The lower end of a small spool valve must be closed, to keep its sleeve and spring in. Datum: the spool's axis on the valve's underside.

- The valve's underside is 44 mm wide. It reaches 21 mm outward from the axis, where a plate stands 8 mm proud of it, and 11 mm inward, where a wall begins that stands 9 mm proud.
- The valve's bore is 16 mm. A spring of 11.5 mm outside diameter bears on the cover with up to 5.4 N.
- A 5 mm push pin passes through on the axis and moves 3 mm each way. It must not rub.
- The valve has two M4 threads, 12 mm outward and 7 mm to each side.
- A flange slides up to the wall's end, so nothing may stand out beyond 9 mm.
- Yearly need: 150.

With only 5.4 N to hold, a flat plate is enough, and laser cutting gives outline and holes cheaply. The plate is 31 x 44 mm. It covers the valve's underside but for a gap of 0.5 mm at the outer plate and another at the wall. With its outward edge at 21 mm, hard against the outer plate, a cover cut slightly too long might not seat flat.

The pin's hole is 6.6 mm: 0.8 mm clear all round if the plate sits true, yet still far too small for the spring to enter. A 5.3 mm hole would leave 0.15 mm. That is too little: the countersunk heads centre the plate only as truly as countersinks and threads are placed. An error of 0.1 mm in each can put it 0.2 mm off, and the pin would then rub.

The two screws sit on the outward side only, where the valve has its threads; against 5.4 N they are enough. Their heads are countersunk 2.25 mm deep, a little under half of the 4.76 mm plate. Nothing then stands proud, and 4.2 mm remain to the sliding flange at its closest. 6061 matches the valve and stands up to damp air.

CAD program (CadQuery, mm):

```python
"""Valve cover. The spool's axis is at x = -23, y = 0, and outward is -x.

The face at z = 4.76 lies on the valve's underside; the countersunk face at z = 0 looks down at the flange.
"""

import cadquery as cq

SIDES = (-1, 1)
PLATE_5 = 4.76
M4_CLEAR = 4.5

SPOOL_X = -23
HANDLE_HALF = 22
SLIDER_LEFT = -12
VALVE_LEFT = -44
COVER_SCREWS = [(-35, s * 7) for s in SIDES]
PUSH_HOLE = 6.6  # the push pin clears it wherever the screws centre the plate

x0, x1 = VALVE_LEFT + 0.5, SLIDER_LEFT - 0.5  # free of the outer plate and the wall
thickness = PLATE_5

piece = (
    cq.Workplane("XY")
    .center((x0 + x1) / 2, 0)
    .rect(x1 - x0, 2 * HANDLE_HALF)
    .extrude(thickness)
    .edges("|Z")
    .fillet(1)
    .faces("<Z")
    .workplane(origin=(0, 0, 0))
    .pushPoints([(SPOOL_X, 0)])
    .hole(PUSH_HOLE)
    .faces("<Z")
    .workplane(origin=(0, 0, 0))
    .pushPoints(COVER_SCREWS)
    .cskHole(M4_CLEAR, 9, 90)
)

result = piece
```
